- Closes the rear exit of a mower's cutting chamber: clippings pass, fingers don't. It also combs the grass behind the blades.
- Datum: the cutter's axis on the cutting plane, x forward, z up, in mm.
- Exit: 144 wide, z -4 to 22, in a round wall of about 140 inside radius.
- Screw bosses of the chamber end at z = -4, at (-103, ±81), for 4.2 mm screws from below.
- Blade tips run on radius 110.
- Gaps between teeth: at most 6 mm.
- The cutting plane comes down to 30 above the lawn. Stay above z = -27.
- Load: a lost 3 g blade at 35 m/s, or 1.8 J.
- 10,000 a year, in wet grass.

Thin teeth that may be struck call for a stiff, strong plastic, so the comb is glass-filled nylon in one moulding. It parts just under the bar, with teeth pointing both ways along the pull.

The bar is an arc of 131 mm radius, 13 mm wide and 3 mm thick, which follows the chamber's round wall. Its inner edge stays 14 mm from the blade tips. Two screws hold it near its ends.

Seventeen teeth rise from it at 3.7° steps. They are 3.6 mm thick at the root and leave gaps of about 4.5 to 5.4 mm. Nearly 9 mm stays open between each end tooth and the chamber's wall, which is to be tested with a finger probe. The teeth end 2 mm below the exit's upper edge and stand 8 mm inside the wall, so they can't touch it. That leaves a slot of about 8 mm over their tips, which needs the same probe. If it gets in at either place, the teeth must reach 5 mm further out on the bar, which narrows both gaps to about 4 mm. The model below doesn't have this further reach yet.

Seventeen thinner teeth reach 14 mm below the bar, to z = -21. At the lowest cut that leaves 9 mm to the ground. They are 3.2 mm thick at the root, and the gaps between them widen to 5.9 mm at the tips, just within the limit: there the teeth stand 8.8 mm apart from middle to middle, and draft leaves them 2.9 mm thick. Teeth of 2.6 mm at the root would leave 6.5 mm, 0.5 mm over the limit. Resistance to a lost blade is to be tested.

The part in CadQuery (millimetres):

```python
"""Grass comb. Two rows of teeth on a curved bar: one closes the chamber's gate, one rakes the lawn.

The brief's datum, the cutter's axis on the cutting plane, lies here at x = 243, y = 0, z = 60.
"""

from math import cos, radians, sin, tan
import cadquery as cq

SIDES = (1, -1)  # left, right
WALL = 3
RIB_DRAFT = 0.6
CLEAR = 4.6
CUT = 60
CUTTER_X = 243
GUARD_LOW = CUT - 4
COMB_R, COMB_SPAN, COMB_TEETH = 131, 38, 17


def polar(r, angle):
    return r * cos(radians(angle)), r * sin(radians(angle))


def lean(height, draft):
    return abs(height) * tan(radians(draft))


def rib(r0, r1, root, tip, t=2.2):
    by = lean(tip - root, RIB_DRAFT)
    return (
        cq.Workplane("XY", origin=((r0 + r1) / 2, 0, root))
        .rect(r1 - r0, t)
        .workplane(offset=tip - root)
        .rect(r1 - r0 - 2 * by, t - 2 * by)
        .loft(ruled=True)
    )


def comb_screws():
    x, y = polar(COMB_R, 180 - COMB_SPAN)
    return [(x, side * y) for side in SIDES]


low = GUARD_LOW - WALL
bar = (
    cq.Workplane("XZ")
    .moveTo(COMB_R, low + WALL / 2)
    .rect(13, WALL)
    .revolve(2 * COMB_SPAN + 6, (0, 0, 0), (0, 1, 0))
    .rotate((0, 0, 0), (0, 0, 1), 177 - COMB_SPAN)
)
angles = [180 + (k - (COMB_TEETH - 1) / 2) * 3.7 for k in range(COMB_TEETH)]
upper = rib(COMB_R - 5.5, COMB_R + 0.5, low + 1, GUARD_LOW + 24, 3.6)
lower = rib(COMB_R + 1, COMB_R + 5.8, low + 1, low - 14, 3.2)

part = bar
for a in angles:
    part = part.union(upper.rotate((0, 0, 0), (0, 0, 1), a))
    part = part.union(lower.rotate((0, 0, 0), (0, 0, 1), a))

screws = cq.Workplane("XY", origin=(0, 0, low)).pushPoints(comb_screws()).circle(CLEAR / 2).extrude(WALL)

result = part.cut(screws).translate((CUTTER_X, 0, 0))
```
